This lid closes the pocket of a dust strip's roller in the top of an end block, and comes off whenever the strip is changed. The pocket's mouth runs 19.5 mm back from the block's inner face and is 23 mm wide; what slides in it reaches to 2.6 mm below the block's top, and nothing may stand above that top. One M3 thread is available on the pocket's centreline, 28 mm from the inner face, with solid metal around it to 32.5 mm. The surroundings are dry and dusty, and the yearly number is 2,400.

With 2.6 mm between the sliding parts and the top, a flat plate of 2.5 mm fits flush and needs no forming. It is laser-cut from 304 stainless sheet, which needs no coating, and tumbled.

- **Lid:** 22.6 x 19.1 mm, 0.2 mm clear of the pocket's edges.
- **Tab:** 12 mm wide, it runs back over the solid metal, because the only thread lies behind the pocket. Its end is rounded by 3.2 mm, which a milled seat can follow.
- **Screw:** a single countersunk M3. Its 1.9 mm head sinks fully into the 2.5 mm sheet.

One screw is enough, since the tab lies in its seat and can't turn. The lid carries no load; it only keeps dust out and the sliding parts down.

The model, in CadQuery:

```python
"""Roller cap."""

import cadquery as cq

CLEAR = {3: 3.4, 4: 4.5, 5: 5.5}
SINK_D = 6.72  # head of ISO 10642 M3
POCKET_W = 23
POCKET_DEPTH = 19.5
SHEET_T, SHEET_R = 2.5, 1  # thickness, and radius of the lid's corners
LID_PLAY = 0.2
TAB_W = 12
TAB_END = 32.5
TAB_R = 3.2
TAB_SCREW_DEPTH = 28
EDGE_R = 0.5


def both_sides(half):
    """A symmetric outline from the corners (across, along) of its right half."""
    return half + [(-y, h) for y, h in reversed(half)]


# The roller cap's outline about its screw; y runs towards the end block's inner face, which lies at y = 28.
wide, front, back = POCKET_W / 2 - LID_PLAY, TAB_SCREW_DEPTH - LID_PLAY, TAB_SCREW_DEPTH - POCKET_DEPTH + LID_PLAY
corners = both_sides([(TAB_W / 2, TAB_SCREW_DEPTH - TAB_END), (TAB_W / 2, back), (wide, back), (wide, front)])

plate = cq.Workplane("XY").polyline(corners).close().extrude(SHEET_T)

# corners between tab and lid, then the lid's corners, then the tab's end
tab_root = cq.selectors.BoxSelector((-TAB_W / 2 - 1, back - 1, 0), (TAB_W / 2 + 1, back + 1, SHEET_T))
plate = (
    plate.edges("|Z").edges(tab_root).fillet(EDGE_R)
    .edges("|Z and (<X or >X)").fillet(SHEET_R)
    .edges("|Z and <Y").fillet(TAB_R)
)

result = (
    plate.faces(">Z").workplane(origin=(0, 0, SHEET_T))
    .cskHole(CLEAR[3], SINK_D, 90)
)
```
